This is the lower half of a split clamp that holds a drone's arm tube in the body. All sizes are from the tube's axis.

The tube is 35 mm outside and level. The body's lower plate, 2 mm thick, has its upper face 25 mm below the axis, with 3.4 mm holes 21.5 mm to either side; M3 x 8 screws come up through them. The clamp's upper half ends 0.2 mm above the axis, and its two M3 bolts, also at ±21.5, reach 8 mm below it. At some places an M4 screw comes up on the centreline to pin the tube.

Thrust puts up to 1.2 kN on the clamp, up or down. Keep within 7 mm either way along the tube, where a cover's wall begins, and 35 mm to either side. The place is dry but vibrates. We need 2,400 a year.

A thin block does it: 8 mm along the tube, 52 wide and 24.8 high. Bearing pressure at 1.2 kN is 1,200 / (8 x 35) = 4.3 MPa, which is light even for a laminate tube. I mill it lying flat from 6061-T6 bar, as the half bore and the outline are then one contour, and anodise it.

The top face stops 0.2 mm below the axis. With the upper half that leaves a 0.4 mm gap, so the bolts squeeze the tube before the halves can meet.

The M3 threads for the clamp bolts and the plate screws share one line at ±21.5. Each is 11 mm deep, from opposite faces, and their core holes meet in the middle. The holes keep 2.5 mm to the bore and 3 mm to the ends. An M4 thread through the 7.5 mm under the tube takes the pinning screw; every saddle has it, so there is only one kind.

The part in CadQuery (millimetres):

```python
"""Clamp saddle, drawn upside down: the tube's axis is the x axis, and z points down to the lower plate."""

import cadquery as cq

STUB_D = 35
GAP = 50
CLAMP_T = 8
CLAMP_W = 52
CLAMP_BOLT = 21.5
CLAMP_SLIT = 0.4
CLAMP_THREAD = 11
ROOT_PIN = 4
CORE = {3: 2.5, 4: 3.3, 5: 4.2, 6: 5, 8: 6.8, 10: 8.5}
PITCH = {3: 0.5, 4: 0.7, 5: 0.8, 6: 1, 8: 1.25, 10: 1.5}
UP = (0, 0, 1)
DOWN = (0, 0, -1)
RIGHT = (1, 0, 0)


def holes(points, z, way, d, depth):
    """Cutters for holes that start at height z and run along way."""
    plane = cq.Plane(origin=(0, 0, z), xDir=RIGHT, normal=way)
    return cq.Workplane(plane).pushPoints(points).circle(d / 2).extrude(depth)


def tapped(points, z, way, m, depth):
    """A blind thread, with its core hole three pitches deeper."""
    thread = holes(points, z, way, m, depth)
    return thread.union(holes(points, z, way, CORE[m], depth + 3 * PITCH[m]))


CLAMP_SCREWS = [(0, CLAMP_BOLT), (0, -CLAMP_BOLT)]


def clamp_half():
    """Half a split clamp; the stub's axis is the x axis."""
    return (
        cq.Workplane("XY", origin=(0, 0, CLAMP_SLIT / 2))
        .box(CLAMP_T, CLAMP_W, GAP / 2 - CLAMP_SLIT / 2, centered=(True, True, False))
        .cut(cq.Workplane("YZ").circle(STUB_D / 2).extrude(CLAMP_T / 2, both=True))
    )


result = (
    clamp_half()
    .cut(tapped(CLAMP_SCREWS, CLAMP_SLIT / 2, UP, 3, CLAMP_THREAD))
    .cut(tapped(CLAMP_SCREWS, GAP / 2, DOWN, 3, CLAMP_THREAD))
    .cut(holes([(0, 0)], 0, UP, ROOT_PIN, GAP / 2))
)
```
